- Fixed half of an upright hinge, on which the lever of an instrument's start key swings 0.9°.
- Datum: pin axis (x), front face of the supporting frame (y forward), mid-height (z).
- Frame: 1.5 mm sheet with 3.4 mm holes at x 0, z ±18, reached from behind.
- Pin: 3 mm thick, 65 long, axis at y 14. It must stay put without clips.
- Lever: two ears with 3.1 mm holes, outer faces at z ±30; the plate between them has its rear face at y 5.5.
- Load: a 50 N push on the key, up to 61 mm above or below the lever's stop, twists the lever with 3.05 N m about its length.
- Dry, 10 to 30 °C.
- 2,000 needed a year.

The twist decides this part. It reaches the hinge as a push at one end of the pin and a pull at the other, so the ears sit outside the lever's, as far apart as the pin allows: 3050 N mm / 62.4 mm = 49 N each.

The pulled ear bends the back plate at the nearer screw, 13.2 mm away. Through the screw hole, 15 mm of width is left: 49 x 13.2 / (15 x 2²/6) = 65 MPa, which mild steel carries. The sheet is 2 mm, which also gives the M3 screws four turns of thread.

The U-shape is laser cut and bent from galvanised steel. Bending shifts holes slightly, so both pin holes are reamed in line afterwards, to 2.98 mm. The 3 mm pin is pressed in and stays, while the lever turns freely on it. Each ear clears the lever by 0.2 mm and runs 5 mm past the pin's axis.

M3 x 5 screws, put in from behind, end 2 mm short of the lever's plate.

The model, in build123d:

```python
"""Key hinge, drawn where it stands in the instrument: pin axis at x -70, front face of the frame at y 2, mid-height at z 100. Here y points back."""

import math
from build123d import *

BACK = (0, 1, 0)
FRONT = (0, -1, 0)
UP = (0, 0, 1)
DOWN = (0, 0, -1)
CUT = Mode.SUBTRACT


def seats(way, *points):
    """Places for screws, nuts and fittings: +z points the way that the head faces."""
    return [Location(Plane(origin=p, z_dir=way)) for p in points]


T = 1.5
FRAME_Y = 2
KEY_PIVOT = (-70, -12)
LEVER_Z = (70, 130)
PLATE = 2
HINGE_SCREWS = seats(BACK, *[(KEY_PIVOT[0], FRAME_Y + T, z) for z in (82, 118)])


def block(x0, x1, y0, y1, z0, z1, mode=Mode.ADD):
    with Locations(((x0 + x1) / 2, (y0 + y1) / 2, (z0 + z1) / 2)):
        Box(abs(x1 - x0), abs(y1 - y0), abs(z1 - z0), mode=mode)


def rod(d, z0, z1, places=(Pos(),), mode=Mode.ADD):
    with Locations(*[p * Pos(0, 0, (z0 + z1) / 2) for p in places]):
        Cylinder(d / 2, abs(z1 - z0), mode=mode)


def holes(places, d, depth=4):
    rod(d, -depth, 2, places, CUT)


def flange(a, b, out, up, leg, t=T, r=None):
    """A bend and its leg. a to b is the outside corner; the leg turns from the way out to the way up."""
    r, plane = r or t, Plane(a, out, Vector(out).cross(Vector(up)))
    with BuildSketch(plane) as section:
        with Locations((-r - t, r + t)):
            Circle(r + t)
            Circle(r, mode=CUT)
            Rectangle(r + t, r + t, align=(Align.MIN, Align.MAX), mode=Mode.INTERSECT)
        with Locations((0, r + t)):
            Rectangle(t, leg - r - t, align=(Align.MAX, Align.MIN))
    extrude(section.sketch, math.dist(a, b), dir=Vector(b) - Vector(a))


def hinge_ears(x0, x1, y, low, high, bore, t=T):
    for z, way in ((low, DOWN), (high, UP)):
        flange((x0, y, z), (x1, y, z), way, FRONT, y - KEY_PIVOT[1] + 5, t)
    rod(bore, low, high, [Pos(*KEY_PIVOT)], CUT)


x, low, high = KEY_PIVOT[0], LEVER_Z[0] - PLATE - 0.2, LEVER_Z[1] + PLATE + 0.2
with BuildPart() as hinge:
    block(x - 9, x + 9, FRAME_Y - PLATE, FRAME_Y, low + 2 * PLATE, high - 2 * PLATE)
    hinge_ears(x - 9, x + 9, FRAME_Y, low, high, 2.98, PLATE)
    holes(HINGE_SCREWS, 3)

result = hinge.part
```
